A toy robot's left hand is made in two halves, and you have the front one. It does not move, but a child hooks small props of up to 10 g into it, and may pull on it with 50 N.

Zero is the centre of the wrist's end face, with the hand's axis pointing to the fingers.

- Wrist: the end wall is 1.6 mm thick with a 9.6 mm bore. Behind it is a round space, 11.8 mm wide. The arm closes round the hand from front and back.
- Inside the arm, a round boss crosses 5.8 mm vertically above zero. It is 3.7 mm thick at its rear end and widens to 4 mm at its front. It runs level, fore and aft; the hand's axis is tilted 34° forward from plumb.
- The rear half joins in the plane through the axis, with two 1.4 × 5 mm screws from behind, 3.8 mm to each side and 5.3 mm toward the fingers.

Yearly need: 30,000.

The pull sets the wrist. A 9.4 mm stem passes through the wall and ends in an 11.4 mm half flange, 1.5 mm thick, which the closing arm traps. A notch, 4.2 mm wide, fits round the arm's boss and stops the hand from turning. The flange still bears on about 11 mm² of wall, so 50 N gives 4.5 MPa, which ABS carries easily.

Fingers and thumb curl round a small opening and leave a gap between their tips, so a thin prop can be hooked in without any moving finger. This half is 7 mm thick at its fullest.

So much solid plastic would sink at the surface, so palm, thumb and fingers are cored from the seam. The screws' pilot holes enter from the same side, and the mould opens straight. It is gated at the stem's end, inside the arm. A 12.4 mm cuff covers the wrist's bore.

CAD program (build123d, mm):

```python
"""Left front hand."""

import math
from bisect import bisect
from functools import cache
from itertools import accumulate
from build123d import *

FRONT = -1
BOTH = (1, -1)
WALL = 1.6
DRAFT = math.tan(math.radians(0.7))  # ribs, bosses and flat ends
LEAN = math.tan(math.radians(2))  # skins at their seam
TINY = (1.4, 5, 2.7, 2.9)
LOW_SEAT = 1.6
PLAY = 0.1  # a side, round what lies in a pocket
WRIST_Z = 65.5
BEND = 34
ARM_SCREW_Z = 71.3
HAND = [(-133, 5.4, 7, 1.9), (-127, 4.6, 8, 4.7), (-113, 3.7, 8.5, 6.2), (-88, 3.3, 8.3, 6.8), (-43, 2.6, 7.6, 7), (2, 2.1, 7.1, 7), (52, 1.9, 7.8, 6.7),
        (90, 1.9, 8.3, 6.4), (128, 1.9, 8.3, 6.2), (165, 2, 7.7, 5.6), (185, 2.4, 7.3, 4.5), (196, 3.2, 6.6, 3), (201, 4.1, 5.5, 1.2)]
HAND_FULL, PALM, CUFF_D, CUFF_NECK_D, CUFF = (2.8, 2.2), -9, 12.4, 10.6, 1.8
HAND_SCREWS = [(s * 3.8, -5.3) for s in BOTH]
WRIST_D, WRIST_FLANGE_D, WRIST_END = 9.4, 11.4, 3.2


def even(rows, count):
    """Rows at even steps on smooth curves through the given ones."""
    steps = [math.dist(a, b) for a, b in zip(rows, rows[1:])]
    rates = [[(v - u) / h for u, v in zip(a, b)] for a, b, h in zip(rows, rows[1:], steps)]
    slopes = [[(p * k + q * h) / (h + k) for p, q in zip(a, b)] for a, b, h, k in zip(rates, rates[1:], steps, steps[1:])]
    slopes = [[2 * r - s for r, s in zip(rates[0], slopes[0])], *slopes, [2 * r - s for r, s in zip(rates[-1], slopes[-1])]]
    run, out = [0, *accumulate(steps)], []
    for i in range(count):
        s = run[-1] * i / (count - 1)
        k = min(bisect(run, s), len(steps)) - 1
        h, t = steps[k], (s - run[k]) / steps[k]
        out.append([(1 + 2 * t) * (1 - t) ** 2 * a + t * (1 - t) ** 2 * h * p + t * t * (3 - 2 * t) * b + t * t * (t - 1) * h * q
                    for a, b, p, q in zip(rows[k], rows[k + 1], slopes[k], slopes[k + 1])])
    return out


def oval(angle, full):
    """A point of the unit oval: full = 2 is a circle, 5 nearly a square."""
    c, s = math.cos(angle), math.sin(angle)
    r = (abs(c) ** full + abs(s) ** full) ** (-1 / full)
    return r * c, r * s


def arch(low, crest, high, depth, full, points):
    """Half a section from high over the crest to low. It leans in for draft and runs one point past the seam."""
    ovals = [oval(math.pi * k / 2 / points, full[k < points]) for k in range(-1, 2 * points + 2)]
    return [(crest + ((high - crest if c > 0 else crest - low) - LEAN * depth * s) * c, depth * s) for c, s in ovals]


def inward(grid, inset, along, closed):
    """The grid moved square to its surface; the two end sections stay plane, square to the axis `along`."""
    last, n = len(grid) - 1, len(grid[0])

    def normal(i, j):
        before, after = ((j - 1) % n, (j + 1) % n) if closed else (max(j - 1, 0), min(j + 1, n - 1))
        return (grid[min(i + 1, last)][j] - grid[max(i - 1, 0)][j]).cross(grid[i][after] - grid[i][before]).normalized()

    middle = grid[last // 2]
    way = math.copysign(1, normal(last // 2, n // 2).dot(sum(middle, Vector()) / n - middle[n // 2]))
    moved = [[p + normal(i, j) * (way * inset) for j, p in enumerate(row)] for i, row in enumerate(grid)]
    for i in (0, last):
        level = sum(p.dot(along) for p in moved[i]) / n
        moved[i] = [p + along * (level - p.dot(along)) for p in moved[i]]
    return moved


def lofted(grid, inset=0, along=(0, 0, 1), closed=False):
    """A solid through rows of points, `inset` under their surface."""
    grid = [[Vector(p) for p in row] for row in grid]
    wires = []
    for row in inward(grid, inset, Vector(along), closed) if inset else grid:
        curve = Edge.make_spline(row, periodic=closed, parameters=list(range(len(row) + closed)))
        wires.append(Wire([curve] if closed else [curve, Edge.make_line(row[-1], row[0])]))
    return Solid.make_loft(wires)


def hand_skin(side, rows=HAND, inset=0):
    rows = even([(math.radians(angle) * 6, inner + inset, outer - inset, half - inset) for angle, inner, outer, half in rows], 2 * len(rows) + 4)
    return lofted([[(r * math.cos(run / 6), side * d, PALM + r * math.sin(run / 6)) for r, d in arch(inner, (inner + outer) / 2, outer, half, HAND_FULL[::-1], 5)]
                   for run, inner, outer, half in rows])


def block(x0, x1, y0, y1, z0, z1):
    return Solid.make_box(abs(x1 - x0), abs(y1 - y0), abs(z1 - z0), Plane((min(x0, x1), min(y0, y1), min(z0, z1))))


def half_space(side, start=0):
    """All that lies on that side of y = start."""
    return block(-90, 90, start, start + side * 90, -40, 230)


def cone(a, b, d, d_end=None):
    plane, length = Plane(a, z_dir=Vector(b) - Vector(a)), math.dist(a, b)
    return Solid.make_cone(d / 2, d_end / 2, length, plane) if d_end else Solid.make_cylinder(d / 2, length, plane)


def bore(x, z, y0, y1, d):
    return cone((x, y0, z), (x, y1, z), d)


def pin(x, z, y0, y1, d, draft=DRAFT):
    """A round boss or recess along y: d at y0, and wider by its draft toward y1."""
    return cone((x, y0, z), (x, y1, z), d, d + 2 * draft * abs(y1 - y0))


def between(a, b):
    """A solid between two outlines of straight sides."""
    return Solid.make_loft([Wire.make_polygon(a), Wire.make_polygon(b)], ruled=True)


def corners(u0, u1, v0, v1, grow):
    (u0, u1), (v0, v1) = sorted((u0, u1)), sorted((v0, v1))
    return [(u0 - grow, v0 - grow), (u1 + grow, v0 - grow), (u1 + grow, v1 + grow), (u0 - grow, v1 + grow)]


def rib(x0, x1, z0, z1, y0, y1, draft=DRAFT):
    """A rib or pocket along y: true size at y0, and wider by its draft toward y1."""
    return between(*[[(x, y, z) for x, z in corners(x0, x1, z0, z1, draft * abs(y - y0))] for y in (y0, y1)])


def turned(profile, origin=(0, 0, 0), axis=(0, 0, 1)):
    """A round solid from (radius, distance along the axis)."""
    plane = Plane(origin, z_dir=axis).rotated((0, 0, 0))
    outline = Wire.make_polygon([plane.from_local_coords((r * math.cos(1), r * math.sin(1), h)) for r, h in profile])
    return Solid.revolve(Face(outline), 360, Axis(origin, axis))


def pilot(places, y0, y1, screw):
    """Pilot holes from y0 down to y1, with draft."""
    return [pin(x, z, y1, y0, 0.8 * screw[0] - DRAFT * abs(y1 - y0)) for x, z in places]


def clearance(places, y0, y1, screw):
    return [bore(x, z, y0, y1, screw[0] + 0.3) for x, z in places]


def take(*tools):
    """Cut these from the piece that is being built."""
    add(list(tools), mode=Mode.SUBTRACT)


def hand_pockets(side, grow=0):
    """Palm, thumb and fingers are cored from the seam."""
    return [rib(-1.5 - grow, 1.5 + grow, -5.5 - grow, 0.2 + grow, side * (3.6 + grow), -side), pin(-4.9, PALM + 0.3, side * (3.3 + grow), -side, 1.8 + 2 * grow),
            hand_skin(side, [*HAND[2:5], (12, *HAND[5][1:])], 1.55 - grow)]


def hand_half(side):
    """Half of the left hand, about the wrist; the fingers point to -z. The front half's flange holds it in the arm."""
    r, under = WRIST_D / 2, WALL + PLAY
    head = [(WRIST_FLANGE_D / 2, WRIST_END), (WRIST_FLANGE_D / 2, under)] if side < 0 else [(r - 0.3, WRIST_END)]
    with BuildPart() as hand:
        add(hand_skin(side))
        add(turned([(0, WRIST_END), *head, (r, under), (r, 0), (CUFF_D / 2, 0), (CUFF_D / 2, -0.5), (CUFF_NECK_D / 2, -CUFF), (4, -4.4), (0, -4.4)]))
        take(half_space(-side))
        take(*hand_pockets(side))
        if side < 0:
            take(Rot(BEND, 0, 0) * block(-2.1, 2.1, -10, 5, ARM_SCREW_Z - WRIST_Z - 2.2, 12))  # notch round the arm's boss
            take(*pilot(HAND_SCREWS, 1, -4.2, TINY))
        else:
            take(*clearance(HAND_SCREWS, -1, 3, TINY), *[pin(x, z, LOW_SEAT, 10, TINY[3] - 0.1) for x, z in HAND_SCREWS])
    return hand.part


@cache
def make_left_front_hand():
    return hand_half(FRONT)


result = make_left_front_hand()
```
